- Job: carries a boat's rudder stock through the hull and keeps the sea out.
- Datum: the top of the rudder blade, on the stock's axis, which is upright.
- The stainless stock is 10 mm in diameter.
- It runs in two plastic bushes, 14 mm outside and 12 mm long, and a lip seal, 10 x 16 x 4 mm.
- The 3.2 mm plastic hull crosses the axis about 8 mm up. A bracket on the hull can give support up to 101 mm.
- A thrust washer under the tiller has its lower face at 173.4 mm. It carries the rudder's weight.
- The water stands up to about 65 mm above the datum.
- The blade, in the propeller's race, pushes sideways with up to 45 N, 62 mm below the datum.
- Salt water; the bushes must be replaceable. Four tubes are needed a year.

A tube that ends well above the water needs its seal only against splashes. This one is 172.4 mm long, which leaves 1 mm of play between blade and washer, and its top stands about 108 mm above the highest waterline.

I turn it from thick-walled 6061-T6 tube and anodise it against the salt. All its features are steps round one axis.

Each end has a 14 mm seat, 12 mm deep, with a shoulder behind the bush. The bushes' middles are 155 mm apart, so the lower one carries only 45 x 224 / 155 = 65 N. Between them the bore is 12 mm, and the stock touches nothing there.

Above the upper bush a 16 mm seat, 5 mm deep, takes the seal and leaves it 1 mm below the rim, clear of the washer. The outside is 22 mm, for a 3 mm wall round the seal. The blade keeps the lower bush in, and the seal the upper one.

The part in build123d (millimetres):

```python
"""Rudder tube. Upright along z; the top of the blade, the brief's datum, lies at z = 149."""

from build123d import *

SEAL_D = 16
RUDDER_TUBE_D, RUDDER_TUBE_BORE, RUDDER_TUBE_ENDS, RUDDER_BUSH_D, RUDDER_BUSH, RUDDER_SEAL = 22, 12, (150, 322.4), 14, 12, 5


def half(*corners):
    """Half the section of a round piece, from corners (diameter, z) or (diameter, z, chamfer)."""
    with BuildSketch(Plane.XZ) as sketch:
        Polygon(*[(corner[0] / 2, corner[1]) for corner in corners], align=None)
        for d, z, size in (corner for corner in corners if len(corner) == 3):
            chamfer(sketch.vertices().sort_by_distance((d / 2, z, 0))[0], size)
    return sketch.sketch


(low, top), seat, bore = RUDDER_TUBE_ENDS, RUDDER_BUSH_D, RUDDER_TUBE_BORE
step = top - RUDDER_SEAL
with BuildPart() as part:
    revolve(half((seat, low, 0.3), (RUDDER_TUBE_D, low, 0.5), (RUDDER_TUBE_D, top, 0.5), (SEAL_D, top, 0.3), (SEAL_D, step), (seat, step),
                 (seat, step - RUDDER_BUSH), (bore, step - RUDDER_BUSH), (bore, low + RUDDER_BUSH), (seat, low + RUDDER_BUSH)), Axis.Z)

result = part.part
```
